The lower drawer of a file cabinet is opened with one bar handle in the middle, and with a full load of files it gets a firm tug.

- It stands on two round feet at 224 mm centres. Each has a seat 11 mm across and 2 mm deep, whose floor is 4 mm off the drawer front's face.
- An M4 screw stands 7 mm above each seat's floor, square to the drawer front.
- A pull of 220 N, taken at mid-length.
- Room for a whole hand behind the bar: 25 mm or more from the drawer front.
- It may project up to 45 mm from the seats.
- Pewter tone, handled daily; 1,500 a year.

1,500 a year is too few to pay for a die this long, so the pull is bent from mild steel rod. A 10 mm rod fits the seats with 0.5 mm all round. Even if the legs gave no stiffness, the tug makes 220 × 224 / 4 / 98 = 125 MPa in the middle, well under the steel's 235.

The bends have a centre-line radius of 15, one and a half times the rod, which it takes without flattening. Below each bend 15 mm of leg stays straight, so the M4 thread, 10 deep, lies wholly in straight rod.

Together that puts the bar's back 25 mm above the seats and 29 mm off the drawer front. Its front is at 35. The rod is tumbled and nickel plated after tapping, with the threads plugged.

CAD program (FreeCAD, mm):

```python
"""Pull."""

import math

import FreeCAD as App
import Part
from FreeCAD import Vector

STEM_D = 10
PULL_CENTRES, PULL_LEG = 224, 15
PULL_R = 1.5 * STEM_D  # the rod's tightest bend
M4 = 4
M4_DEPTH = 10


def both(size):
    return -size / 2, size / 2


half, reach = PULL_CENTRES / 2, PULL_LEG + PULL_R
bend_x = half - PULL_R
mid = PULL_R * math.sqrt(0.5)

start = Vector(-half, 0, 0)
left_leg = Vector(-half, 0, PULL_LEG)
left_mid = Vector(-bend_x - mid, 0, PULL_LEG + mid)
left_top = Vector(-bend_x, 0, reach)
right_top = Vector(bend_x, 0, reach)
right_mid = Vector(bend_x + mid, 0, PULL_LEG + mid)
right_leg = Vector(half, 0, PULL_LEG)
end = Vector(half, 0, 0)

path = Part.Wire([
    Part.LineSegment(start, left_leg).toShape(),
    Part.Arc(left_leg, left_mid, left_top).toShape(),
    Part.LineSegment(left_top, right_top).toShape(),
    Part.Arc(right_top, right_mid, right_leg).toShape(),
    Part.LineSegment(right_leg, end).toShape(),
])
profile = Part.Wire([Part.makeCircle(STEM_D / 2, start, Vector(0, 0, 1))])
pull = path.makePipeShell([profile], True, False)

holes = [
    Part.makeCylinder(M4 / 2, M4_DEPTH, Vector(x, 0, 0))
    for x in both(PULL_CENTRES)
]

result = pull.cut(holes)
Part.show(result)
```
